A robot's stand has a flat deck, 10 mm thick, on a front and a rear cross rail. We want a rail under each side edge to stop the deck from sagging between them.

The gap between the cross rails is 655 mm. The deck has three 9 mm holes over the rail's centre line, one at mid-length and one 230 mm to either side; M8 screws come down through them. At both ends, castors swivel under the rail's corner from 80 mm below the deck's underside, so nothing may hang lower there. Sideways there are 60 mm.

Robot and stand weigh 89 kg. Assume that half of this presses on one side, midway between castors that stand 695 mm apart. The stand is rolled about indoors. Twenty rails a year.

Half of 89 kg is 437 N, which bends the side with 437 × 0.695 / 4 = 76 N m. The rail should be as high as the castors allow, and that is 80 mm.

A standard slotted aluminium profile, 40 × 80 mm, set on edge, fits exactly. Its section modulus is about 20 cm³ after slots and hollows, so even if the deck gave no help, the stress would be about 4 MPa. Stiffness, not strength, is what it adds.

The slot along the top takes M8 nuts anywhere along its length. The rail therefore needs no drilled or tapped holes, and the deck's three holes set the nuts' places. The slots in the sides and underside stay free for later fittings.

The only work is to saw it to 655 mm with square ends. It comes anodised, which suits a bare rail on a stand that is handled.

The model, in CadQuery:

```python
"""Side rail, drawn standing on end: its length runs up from z = 0, and the 80 mm that stand upright under the deck lie along y."""

import cadquery as cq

DECK_FRONT = -314
DECK_BACK = 421
RAIL_W, RAIL_H = 40, 80
SLOT_PITCH = 40
SLOT_W, SLOT_LIP, SLOT_DEEP, SLOT_ROOM = 8.2, 4.5, 12.2, 16  # slot 8 of the 40 series of aluminium profiles


def rounded_bar(w, h, radius, length):
    return cq.Workplane("XY").rect(w, h).extrude(length).edges("|Z").fillet(radius)


def slot_bar(length):
    """A T-slot in a face at v = 0, with the metal below."""
    half = [(SLOT_W / 2, 0), (SLOT_W / 2, -SLOT_LIP), (SLOT_ROOM / 2, -SLOT_LIP), (SLOT_ROOM / 2, -8.6), (SLOT_W / 2 + 0.4, -SLOT_DEEP)]
    return cq.Workplane("XY").polyline(half + [(-u, v) for u, v in half[::-1]]).close().extrude(length)


def slotted_profile(w, h, length):
    """A profile of the 40 series: slots every 40 mm on all four faces, round a hollow core."""
    profile = rounded_bar(w, h, 3, length)
    slot = slot_bar(length)
    chamber = rounded_bar(17, 9, 2, length)
    for turn, wide, high in ((0, w, h), (90, h, w), (180, w, h), (270, h, w)):
        for k in range(wide // SLOT_PITCH):
            place = ((k + 0.5) * SLOT_PITCH - wide / 2, high / 2, 0)
            profile = profile.cut(slot.translate(place).rotate((0, 0, 0), (0, 0, 1), turn))
        for k in range(1, wide // SLOT_PITCH):
            place = (k * SLOT_PITCH - wide / 2, high / 2 - 8, 0)
            profile = profile.cut(chamber.translate(place).rotate((0, 0, 0), (0, 0, 1), turn))
    profile = profile.cut(rounded_bar(w - 31, h - 31, 3, length))
    corner = rounded_bar(6, 6, 1.5, length)
    for x in (-(w - 12) / 2, (w - 12) / 2):
        for y in (-(h - 12) / 2, (h - 12) / 2):
            profile = profile.cut(corner.translate((x, y, 0)))
    return profile


SIDE_RAIL_L = DECK_BACK - DECK_FRONT - 2 * RAIL_W

result = slotted_profile(RAIL_W, RAIL_H, SIDE_RAIL_L)
```
